A lathe's feed gearbox changes ratio by sliding a cluster of three gears along a shaft. This is the 1:1 gear of the cluster.

Distances run along the shaft from the middle of the cluster's 32-tooth gear.
- The gear sits on a plain sleeve 16.05 mm in diameter, which is free from 2.5 to 11.5 mm. It must also keep the 32-tooth gear against its shoulder.
- Its mate has 24 teeth of module 1.25, 5 mm wide, on a shaft 30 mm away. When the two are in mesh, the mate's middle lies at 9 mm.
- An arm of the shift fork stands between 2.6 and 5.6 mm and reaches in to 11 mm from the axis.
- The teeth slide into mesh sideways, at rest.
- Torque is limited to 8 N m by a shear pin.
- It runs in splashed oil.
- Quantity: 1,500 a year.

A 1:1 ratio at 30 mm centres with module 1.25 gives 24 teeth. They are 5 mm wide, like the mate's, and lie from 6.5 to 11.5 mm, which leaves 0.9 mm beside the fork's arm.

The gear has a hub 20 mm in diameter that runs back 4 mm to the 32-tooth gear. It sets the gap for the fork and holds the other gear on its shoulder, so no separate spacer is needed. Its 10 mm radius passes the fork's tip with 1 mm to spare.

The 16 mm bore is pressed on with 0.05 mm of interference over the 8.2 mm between its lead-ins, with no key.

At 8 N m the teeth carry 8 / 0.015 = 533 N. Bending at the tooth root is 533 / (5 × 1.25 × 0.34), about 250 N/mm², so I use 42CrMo4. The blank is turned and the teeth are hobbed. Their tips are chamfered 0.5 mm at both ends, to help them slide into mesh.

CAD program (FreeCAD, mm):

```python
"""Cluster gear 24."""

import FreeCAD as App
import Part
from FreeCAD import Vector
from math import acos, cos, degrees, pi, radians, sin, tan

UP = Vector(0, 0, 1)


def polar(r, angle):
    return Vector(r * cos(radians(angle)), r * sin(radians(angle)), 0)


BACKLASH = 0.1
EDGE = 0.4
MODULE = 1.25
FEED_W = 5
CLUSTER_PITCH = 9


def turned(*profile):
    """Revolves a closed profile of (diameter, z) about z."""
    points = [Vector(d / 2, 0, z) for d, z in profile]
    face = Part.Face(Part.makePolygon(points + points[:1]))
    return face.revolve(Vector(0, 0, 0), UP, 360)


def bored(shape, d, z0, z1):
    """Bores the shape along z, with a lead-in at both ends."""
    bore = Part.makeCylinder(d / 2, z1 - z0, Vector(0, 0, z0))
    lower = Part.makeCone(d / 2 + EDGE, d / 2, EDGE, Vector(0, 0, z0))
    upper = Part.makeCone(d / 2, d / 2 + EDGE, EDGE, Vector(0, 0, z1 - EDGE))
    return shape.cut(bore).cut(lower).cut(upper)


def gear(module, teeth):
    """A 20 degree involute spur gear with a tooth on the x axis."""
    pressure, pitch = radians(20), module * teeth / 2
    base, root, tip = pitch * cos(pressure), pitch - module * 1.25, pitch + module
    thickness = module * pi / 2 - BACKLASH
    step = 360 / teeth

    def flank(r, side, turn):
        roll = acos(min(base / r, 1))
        return polar(r, turn + side * degrees(thickness / 2 / pitch + tan(pressure) - pressure - tan(roll) + roll))

    edges = []
    for i in range(teeth):
        turn = i * step
        right = [flank(r, -1, turn) for r in (root, base, (base + tip) / 2, tip)]
        left = [flank(r, 1, turn) for r in (root, base, (base + tip) / 2, tip)]
        edges += [
            Part.LineSegment(right[0], right[1]).toShape(),
            Part.Arc(right[1], right[2], right[3]).toShape(),
            Part.Arc(right[3], polar(tip, turn), left[3]).toShape(),
            Part.Arc(left[3], left[2], left[1]).toShape(),
            Part.LineSegment(left[1], left[0]).toShape(),
            Part.Arc(left[0], polar(root, turn + step / 2), flank(root, -1, turn + step)).toShape(),
        ]
    return Part.Face(Part.Wire(edges))


def toothed(module, teeth, z0, z1):
    """A gear rim whose teeth are chamfered at both ends."""
    tip, c = module * (teeth + 2), 0.4 * module
    rim = gear(module, teeth).translated(Vector(0, 0, z0)).extrude(Vector(0, 0, z1 - z0))
    ring = turned((tip - 3 * c, z0 - c / 2), (tip + 2 * c, z0 - c / 2), (tip + 2 * c, z1 + c / 2), (tip - 3 * c, z1 + c / 2), (tip + c, z1 - 1.5 * c), (tip + c, z0 + 1.5 * c))
    # the ring's seam lies in a gap between two teeth
    return rim.cut(ring.rotated(Vector(0, 0, 0), UP, 180 / teeth))


rim = toothed(MODULE, 24, CLUSTER_PITCH - FEED_W / 2, CLUSTER_PITCH + FEED_W / 2)
boss = Part.makeCylinder(20 / 2, CLUSTER_PITCH, Vector(0, 0, FEED_W / 2))
body = rim.fuse(boss).removeSplitter()

result = bored(body, 16, FEED_W / 2, CLUSTER_PITCH + FEED_W / 2)
Part.show(result)
```
